- Job: presses a bonded lining against a drum from below, to park a 238 kg walk-behind machine. A spring applies it and a cable lifts it.
- Datum: pivot axis; (forward, up) in mm, brake on.
- Pivot: fixed sleeve, 11.94 diameter, 11 long.
- Drum: 90 diameter, 11 wide, centre at (−26, 58.2). Lining: 10 wide, 4 thick, 46° long, centred 9° behind the drum's lowest point.
- Compression spring, 16 inside and 22 outside, 115 free. Its fixed upper seat is at (146.6, 93). It gives 240 N at 83 long and 345 N at 69.
- Cable from a stop at (170.6, 93), with a hook of 2 mm wire.
- Needed: about 1 kN on the lining; 5° of lift.
- Mud and rain. 300 a year.

This is a flat lever, so it is laser cut from 10 mm S355, as wide as the lining. Only the 12 mm pivot hole is reamed. On the 11 mm sleeve the arm has 1 mm of side play and can't be clamped by its bolt.

The spring acts 148 mm from the pivot and the lining's force about 35 mm from it: 240 × 148 / 35 = 1,015 N. The cable hole lies further out, at 172 mm, so lifting takes 345 × 148 / 172 = 297 N.

A spring 115 mm long and only 22 mm wide would buckle. A tongue 50 mm high therefore stands up inside it, tapering from 10 to 6 mm in the 16 mm bore.

A concave seat of 49 mm radius backs the whole lining. Ahead of the pivot the arm is about 27 mm deep, and the spring bends it there with only some 28 MPa.

The part in build123d (millimetres):

```python
"""Brake arm. The spring sits over the tongue on its back."""

import math
from build123d import *

SUB = Mode.SUBTRACT
O = Vector(0, 0)


def polar(r, angle):
    return Vector(r * math.cos(math.radians(angle)), r * math.sin(math.radians(angle)))


FINAL_MODULE = 2.5
PINION = 17
LOW_GEAR = 63
COUNTER = polar(FINAL_MODULE * (PINION + LOW_GEAR) / 2, 20)
BRAKE_R = 45
BRAKE_W = 10
LINING = 4
BRAKE_PIVOT = Vector(120, -24)
BRAKE_SPRING_AT = Vector(148, 10)
BRAKE_TAIL = Vector(172, 0)
BRAKE_TONGUE = Vector(2, 50)  # from the seat to the tip of the tongue, which keeps the spring from buckling


def flat(wire):
    face = Face(wire)
    return Sketch([face if face.normal_at().Z > 0 else -face])


def rounded_line(points, radii, close=False):
    """A line through points, each corner rounded by its radius."""
    points, ends, edges = [Vector(p) for p in points], [], []
    for k, (p, r) in enumerate(zip(points, radii)):
        if not r or not close and k in (0, len(points) - 1):
            ends.append((p, None, p))
            continue
        u, v = (points[k - 1] - p).normalized(), (points[(k + 1) % len(points)] - p).normalized()
        half = math.acos(u.dot(v)) / 2
        ends.append((p + u * (r / math.tan(half)), p + (u + v).normalized() * (r / math.sin(half) - r), p + v * (r / math.tan(half))))
    for k, (a, mid, b) in enumerate(ends):
        if mid is not None:
            edges.append(Edge.make_three_point_arc(a, mid, b))
        if (close or k < len(ends) - 1) and (ends[(k + 1) % len(ends)][0] - b).length > 1e-6:
            edges.append(Edge.make_line(b, ends[(k + 1) % len(ends)][0]))
    return Wire(edges)


def outline(*corners, r=0):
    """A polygon; a corner (x, y, radius) has a radius of its own."""
    corners = [(c.X, c.Y) if isinstance(c, Vector) else c for c in corners]
    return flat(rounded_line([c[:2] for c in corners], [c[2] if len(c) > 2 else r for c in corners], close=True))


def disc(d, at=O):
    return flat(Wire.make_circle(d / 2)).moved(Pos(at))


def pierced(sketch, *cuts):
    """A sketch less other sketches and less holes (diameter, centre, centre, ...)."""
    with BuildSketch() as result:
        add(sketch)
        for cut in cuts:
            add([disc(cut[0], Vector(p)) for p in cut[1:]] if isinstance(cut, tuple) else cut, mode=SUB)
    return result.sketch


seat, tip, end = BRAKE_SPRING_AT, BRAKE_SPRING_AT + BRAKE_TONGUE, BRAKE_TAIL.X + 9
shape = outline((-56, 24), (-62, 6, 6), (-10, -17, 30), (end, -8, 6), (end, seat.Y, 6), (seat.X + 5, seat.Y), (tip.X + 3, tip.Y, 2), (tip.X - 3, tip.Y, 2), (seat.X - 5, seat.Y), (12, seat.Y, 6), (-20, 24), r=0.5)
with BuildPart() as arm:
    extrude(pierced(shape, (2 * (BRAKE_R + LINING), COUNTER - BRAKE_PIVOT), (12, O), (5, BRAKE_TAIL)), BRAKE_W)

result = arm.part
```
